This is the front housing of a small servo motor: it bolts to the machine, holds the winding and carries the front bearing. Measured rearward from the flange face, it needs a 40 j6 pilot 2.5 mm proud and four 5.8 mm holes on a 63 mm circle for M5 screws driven from behind; a 30 mm shaft-seal seat to 4.7 mm; a 28 x 1.2 circlip at 5.5 mm; a floating 28 x 8 mm bearing from 7.7 mm; a 48.09 mm stator from 21.1 mm, later potted; and, at 79 mm, a 55 mm square housing with a 52 mm socket 5 mm deep, sealed by a 50 x 1 O-ring and drawn up by M3 screws at (±23.3, 18.3) and (±18.3, −23.3) whose tips reach forward to 52 mm. The bearing brings 191 N, the stator 1.58 N m at up to 120 °C; 5,000 are needed a year.

The housing must grip a hot stator, reach four screws from behind and stay within 55 mm. At 5,000 a year A380 is die cast, with four slides for the side grooves and screw scoops, then turned at both ends.

- The bore is 48 H6, so the stator sits with up to 0.09 mm of shrink. At the bore's upper limit, 48.016 mm, about 0.03 mm remains at 120 °C.
- Four 2 mm ribs round the bearing boss stand in the resin and key the winding against turning.
- Behind the 9 mm flange, scoops of 5 mm radius run to 50 mm, so M5 screws and a key get in. They leave 2.5 mm of wall over the stator.
- Each scoop ends at a lug 9 mm thick, where the M3 tie screws find about 7 mm of thread.
- The bearing seat opens forward, since a 28 mm bearing can't pass through the stator.
- The rear spigot has a groove 0.8 mm deep, which squeezes the 1 mm seal by a fifth.

The part in build123d (millimetres):

```python
"""Stator housing."""

from functools import cache
from math import cos, radians, sin, sqrt, tan
from build123d import *

side = 55
corner_r = 4
stator_housing_l = 79
flange_t, mount_pcd, mount_d = 9, 63, 5.8
pilot_d, pilot_h = 40, 2.5
relief_r, relief_end, relief_flare = 5, 50, 3  # scoops behind the mounting holes
rib_half, groove_at, groove_out, groove_depth, groove_r = 5.5, 9.8, 12.5, 3, 1
seam = 0.3
stock = 0.6
core_draft = 2
lead_in = 0.5
spigot_d = 52
spigot_l = 4.5
spigot_play = 0.03
seal_groove_d = 50.4
seal_groove_w = 1.3
seal_groove_at = 1.4
corner_far, corner_near = 23.3, 18.3
tie_at = [(corner_far, corner_near), (-corner_far, corner_near), (corner_near, -corner_far), (-corner_near, -corner_far)]
pocket_wall = 1.8
pocket_tip_r = 1.4
pocket_draft = 1.3
root_r = 0.6
rear_pocket_r = spigot_d / 2 + stock + 0.4
corners = [(1, 1), (-1, 1), (-1, -1), (1, -1)]
lug_floor = 9
front_od = 28
bearing_w = 8
front_bearing_z = 7.7
front_boss_d, front_boss_end, front_wall = 33, front_bearing_z + bearing_w, 3
shaft_seal_d, shaft_seal_end = 30, 4.7  # seat of the optional shaft seal, DIN 3760 12 x 30 x 7
front_clip_z = 5.5
front_groove_d = 29.4
front_groove_w = 1.3
key_rib_t, key_rib_angle = 2, 45  # four ribs round the boss stand in the potting and key the stator against turning
stack_z = 22.9
stator_d = 48
ring_t = 1.8
UP = (Align.CENTER, Align.CENTER, Align.MIN)
CUT = Mode.SUBTRACT


def slope(length, angle=core_draft):
    return length * tan(radians(angle))


def half_section(*points, plane=Plane.XZ):
    """A closed outline of (radius, z) points, to revolve."""
    with BuildSketch(plane) as outline:
        Polygon(*points, align=None)
    return outline.sketch


def circles(builder, *levels):
    """The round edges that lie at these places along z."""
    return builder.edges().filter_by(GeomType.CIRCLE).filter_by(lambda edge: any(abs(edge.arc_center.Z - z) < 0.01 for z in levels))


def corner_pockets(inner_r, signs, start, end, taper=pocket_draft):
    """Cored voids between the round wall and the square wall, from the face at z = start to a floor at z = end."""
    reach = side / 2 - pocket_wall
    with BuildPart() as pockets:
        with BuildSketch(Plane.XY.offset(start)) as outline:
            with Locations([(sx * (reach + 1) / 2, sy * (reach + 1) / 2) for sx, sy in signs]):
                Rectangle(reach - 1, reach - 1)
            Circle(inner_r, mode=CUT)
            fillet(outline.vertices(), pocket_tip_r)
        extrude(amount=end - start, taper=taper)
        fillet(pockets.edges().filter_by_position(Axis.Z, end - 0.01, end + 0.01), root_r)
    return pockets.part


def spigot_stock(z):
    """Section of a cast spigot on the face at z."""
    r, end = spigot_d / 2 + stock, z + spigot_l + stock
    return half_section((0, z), (r + slope(spigot_l), z), (r, end), (0, end))


def spigot_cut(z):
    """What the lathe takes from a rear face at z: it leaves the spigot, its seal groove and its lead-in."""
    r, end, groove = (spigot_d - spigot_play) / 2, z + spigot_l, z + seal_groove_at
    return half_section((side, z), (r, z), (r, groove), (seal_groove_d / 2, groove), (seal_groove_d / 2, groove + seal_groove_w), (r, groove + seal_groove_w),
                        (r, end - lead_in), (r - lead_in, end), (0, end), (0, end + 2), (side, end + 2))


def ribbed_outline():
    half = side / 2
    with BuildSketch() as outline:
        RectangleRounded(side, side, corner_r)
        for flip in (1, -1):
            with PolarLocations(0, 4):
                Polygon((half, flip * rib_half), (half - groove_depth, flip * groove_at), (half, flip * groove_out), align=None, mode=CUT)
        fillet([v for v in outline.vertices() if min(abs(v.X), abs(v.Y)) < groove_out + 1], groove_r)
    return outline.sketch


def relief_outline():
    """The four scoops: an arc round each mounting hole that opens a little toward both sides."""
    c = mount_pcd / 2 / sqrt(2)
    low = (c + relief_r * sin(radians(relief_flare)), c - relief_r * cos(radians(relief_flare)))
    out = (side, low[1] - slope(side - low[0], relief_flare))
    low = (c - relief_r * sin(radians(relief_flare)), low[1])
    with BuildSketch() as scoop:
        with BuildLine():
            ThreePointArc(low, (c - relief_r / sqrt(2), c - relief_r / sqrt(2)), low[::-1])
            Polyline(low, out, (side, side), out[::-1], low[::-1])
        make_face()
    with BuildSketch() as scoops:
        with PolarLocations(0, 4):
            add(scoop.sketch)
    return scoops.sketch


@cache
def stator_room():
    """The cast room of the stator, and the ring-shaped pocket round the bearing boss with its four ribs."""
    end, seat_z, depth = stator_housing_l + spigot_l + stock, stack_z - ring_t, front_boss_end - front_wall
    bore_r, boss_r_ = stator_d / 2 - stock, front_boss_d / 2
    room_r = bore_r - slope(end - seat_z, 0.8)
    with BuildPart() as room:
        revolve(half_section((0, end), (bore_r, end), (room_r, seat_z), (room_r - slope(seat_z - front_wall, 1), front_wall),
                             (boss_r_ + slope(depth, 3), front_wall), (boss_r_, front_boss_end), (0, front_boss_end)), Axis.Z)
        fillet(circles(room, front_wall), 1.5)
        with BuildSketch(Plane.XY.offset(front_boss_end)):
            with PolarLocations(stator_d / 2, 4, key_rib_angle):
                Rectangle(stator_d - front_od, key_rib_t)
        extrude(amount=-depth - 1, taper=-pocket_draft, mode=CUT)
    return room.part


@cache
def cast_stator_housing():
    seal_r, front_r = shaft_seal_d / 2 - stock, front_od / 2 - stock
    with BuildPart() as casting:
        with BuildSketch(Plane.XY.offset(-stock)):
            RectangleRounded(side, side, corner_r)
        extrude(amount=stock + flange_t)
        extrude(Plane.XY.offset(flange_t) * ribbed_outline(), stator_housing_l - flange_t - seam)
        extrude(Plane.XY.offset(stator_housing_l - seam) * ribbed_outline(), seam + stock, taper=45)
        extrude(Plane.XY.offset(flange_t) * relief_outline(), relief_end - flange_t, mode=CUT)
        revolve(spigot_stock(stator_housing_l), Axis.Z)
        revolve(half_section((0, 0), (pilot_d / 2 + stock + slope(pilot_h), 0), (pilot_d / 2 + stock, -pilot_h - stock), (0, -pilot_h - stock)), Axis.Z)
        add(stator_room(), mode=CUT)
        revolve(half_section((0, -pilot_h - stock), (seal_r + 0.2, -pilot_h - stock), (seal_r - 0.2, shaft_seal_end - stock), (front_r + 0.3, shaft_seal_end - stock),
                             (front_r - 0.3, front_boss_end), (0, front_boss_end)), Axis.Z, mode=CUT)
        # Cored leads of the mounting holes, and cores that lighten the four lugs
        with Locations((0, 0, -stock)), PolarLocations(mount_pcd / 2, 4, 45):
            Cone(mount_d / 2 - 0.2, mount_d / 2 - 0.7, flange_t + stock, align=UP, mode=CUT)
        add(corner_pockets(rear_pocket_r, corners, stator_housing_l + stock, relief_end + lug_floor), mode=CUT)
    return casting.part


end, seat_z, pilot_r = stator_housing_l + spigot_l, stack_z - ring_t, pilot_d / 2
with BuildPart() as housing:
    add(cast_stator_housing())
    # Flange face and pilot
    revolve(half_section((side, 0), (pilot_r, 0), (pilot_r, lead_in - pilot_h), (pilot_r - lead_in, -pilot_h), (0, -pilot_h), (0, -pilot_h - 2), (side, -pilot_h - 2)), Axis.Z, mode=CUT)
    revolve(spigot_cut(stator_housing_l), Axis.Z, mode=CUT)
    # Seal seat, circlip groove and bearing seat
    seal_r, seat_r, groove_r_ = shaft_seal_d / 2, front_od / 2, front_groove_d / 2
    revolve(half_section((0, -pilot_h), (seal_r + lead_in, -pilot_h), (seal_r, lead_in - pilot_h), (seal_r, shaft_seal_end), (seat_r + 0.3, shaft_seal_end), (seat_r, shaft_seal_end + 0.3),
                         (seat_r, front_clip_z), (groove_r_, front_clip_z), (groove_r_, front_clip_z + front_groove_w), (seat_r, front_clip_z + front_groove_w),
                         (seat_r, front_boss_end), (0, front_boss_end)), Axis.Z, mode=CUT)
    # Stator bore
    revolve(half_section((0, end), (stator_d / 2 + lead_in, end), (stator_d / 2, end - lead_in), (stator_d / 2, seat_z), (0, seat_z)), Axis.Z, mode=CUT)
    with PolarLocations(mount_pcd / 2, 4, 45):
        Cylinder(mount_d / 2, flange_t, align=UP, mode=CUT)
    with Locations([(x, y, relief_end) for x, y in tie_at]):
        Cylinder(1.5, lug_floor, align=UP, mode=CUT)

result = housing.part
```
